A breaker truck of up to 450 kg runs on four wheels held in two long steel channels, and this is the inner wall of a channel, 800 a year. With x forward from the truck's pole axes and z up from the rails, it meets the channel's top sheet at z 171 from x −330 to 265, an end plate that closes the rear from z 80 upwards, and, from x −120 forwards, the case's side plate, which lies flat against it; M10 bolts at z 80 hold two wheel axles (x −198 and 182) and two stays (x −88 and 47) between it and the outer wall. If the truck rocks on two wheels, this wall takes 1100 N at an axle, and it must stay 40 mm clear of the rails.

The rear wheel decides the strength, since it hangs behind the side plate. From its axle to the first bolt through that plate is 110 mm, so 1100 N bends the cheek with 121 N m. A 4 mm plate, 119 mm high and weakened there by an Ø11 hole, sees about 15 MPa. One bolt can't hold a moment, though, so it fades only towards the next bolt, 135 mm further on, and the first window lies between them. If the 46 mm strip under that window bears it alone, the 104 N m left at its first Ø6 hole make about 100 MPa. Plain S235 yields at 235, so it bears this too.

The part stays flat: it is laser cut, welded under the channel's top sheet and powder coated with it. Its lower edge is at z 52. At the rear, the last 52 mm are cut away below z 80, where the end plate stops too.

Further forward the side plate backs the cheek, so three windows 62 mm high are cut between the bolts and ahead of the last one, with corners of R10. They save 0.55 kg a piece. The four bolt holes are Ø11. A few Ø6 holes lie below the windows, and one more nicks the edge of the front window.

CAD program (build123d, mm):

```python
"""Carrier cheek. The carrier is too deep to fold as one channel, so its inner cheek is welded on"""

from build123d import *

case_bottom = 52
wall_t = 4
wheel_d = 160
axle_z = wheel_d / 2
wheel_xs, stay_xs = (-198, 182), (-88, 47)
carrier_rear = -330
carrier_front = 265
carrier_top = 175
cheek_windows = [(-75, 37), (57, 172), (192, 252)]  # where the side plate backs the cheek
prop_x = -278
X, Y, Z = Vector(1, 0, 0), Vector(0, 1, 0), Vector(0, 0, 1)


def across(axis, at):
    return {"X": Plane.YZ.offset(at), "Y": Plane.XZ.offset(-at), "Z": Plane.XY.offset(at)}[axis]


def pad(sketch, axis, start, end, mode=Mode.ADD, draft=0):
    way = {"X": X, "Y": Y, "Z": Z}[axis] * (1 if end > start else -1)
    faces = [face if face.normal_at().dot(way) > 0 else -face for face in (across(axis, start) * sketch).faces()]
    extrude(faces, amount=abs(end - start), dir=way, taper=draft, mode=mode)


def cut(sketch, axis, start=-2000, end=2000, draft=0):
    pad(sketch, axis, start, end, Mode.SUBTRACT, draft)


def discs(d, *spots):
    with BuildSketch(mode=Mode.PRIVATE) as sketch:
        with Locations(*(spots or [(0, 0)])):
            Circle(d / 2)
    return sketch.sketch


def boxes(size, r, *spots):
    with BuildSketch(mode=Mode.PRIVATE) as sketch:
        with Locations(*(spots or [(0, 0)])):
            RectangleRounded(*size, r) if r else Rectangle(*size)
    return sketch.sketch


def oblong(u0, u1, v0, v1, r=0):
    return boxes((abs(u1 - u0), abs(v1 - v0)), r, ((u0 + u1) / 2, (v0 + v1) / 2))


def carrier_holes():
    cut(oblong(carrier_rear, prop_x, 0, axle_z), "Y")
    cut(discs(11, *[(x, axle_z) for x in wheel_xs + stay_xs]), "Y")
    cut(discs(6, *[(x + u, z) for x in (-69, 82.5, 234) for u in (0, 19) for z in (90, 120)]), "Y")


with BuildPart() as part:
    pad(oblong(carrier_rear, carrier_front, case_bottom, carrier_top - wall_t), "Y", -wall_t / 2, wall_t / 2)
    carrier_holes()
    for rear, front in cheek_windows:
        cut(oblong(rear, front, axle_z + 18, carrier_top - 15, 10), "Y")

result = part.part
```
